A robot's arm turns on a 25 mm journal in two ball bearings, 25 × 37 × 7 mm, whose facing sides are 23 mm apart. While the journal is pressed in, something between the bearings must pass the force from one inner ring to the other, so that it doesn't go through the balls. Allow 2 kN. The inner rings are about 28.8 mm across at their faces, and the shields begin just outside that.

The part turns with the journal. Halfway along, a Hall switch in the fixed housing looks inward at a magnet sunk in the journal. The switch's face stands 2.2 mm off the journal and must still see the magnet. Two per robot, 2,000 a year; dry, clean, no service.

The Hall switch decides the material. A steel sleeve would screen the magnet, so this one is 6061-T6 aluminium, which lets a steady field through. It is a plain ring, turned from bar.

The length is 23 mm, the distance between the bearings. The bore is 25.2 mm, so it slides over the journal without gripping it. The outside is 28.4 mm: wide enough to cover most of the inner ring's face, but short of the shields, which it would rub. It also leaves 0.5 mm to the switch.

That makes a wall of 1.6 mm and a section of 135 mm². The 2 kN of pressing force gives 15 MPa, and about 22 MPa at the chamfered ends, so the ring doesn't shorten noticeably. Small chamfers, 0.3 mm inside and 0.2 mm outside, keep burrs off the bearing faces and lead the journal in.

The part in CadQuery (millimetres):

```python
"""Shoulder spacer."""

import cadquery as cq

BEARINGS = {"6903": (17, 30, 7), "6805": (25, 37, 7), "6807": (35, 47, 7), "688": (8, 16, 5)}
SHOULDER_HOUSING = (0.5, 37.5)
SPACER_WALL = 1.7  # from the journal to the outside of the spacer between two bearings


def spacer(bearing, near, far):
    """Between two inner rings, so that pressing the journal in doesn't load the balls. The index switch senses its magnet through the wall."""
    journal, _, wide = BEARINGS[bearing]
    bore, outside = journal / 2 + 0.1, journal / 2 + SPACER_WALL
    return (
        cq.Workplane("XY", origin=(0, 0, near + wide))
        .circle(outside)
        .circle(bore)
        .extrude(far - near - wide)
        .edges(cq.selectors.RadiusNthSelector(0))
        .chamfer(0.3)
        .edges(cq.selectors.RadiusNthSelector(-1))
        .chamfer(0.2)
    )


SHOULDER_BEARINGS = (SHOULDER_HOUSING[0], SHOULDER_HOUSING[1] - BEARINGS["6805"][2])

result = spacer("6805", *SHOULDER_BEARINGS)
```
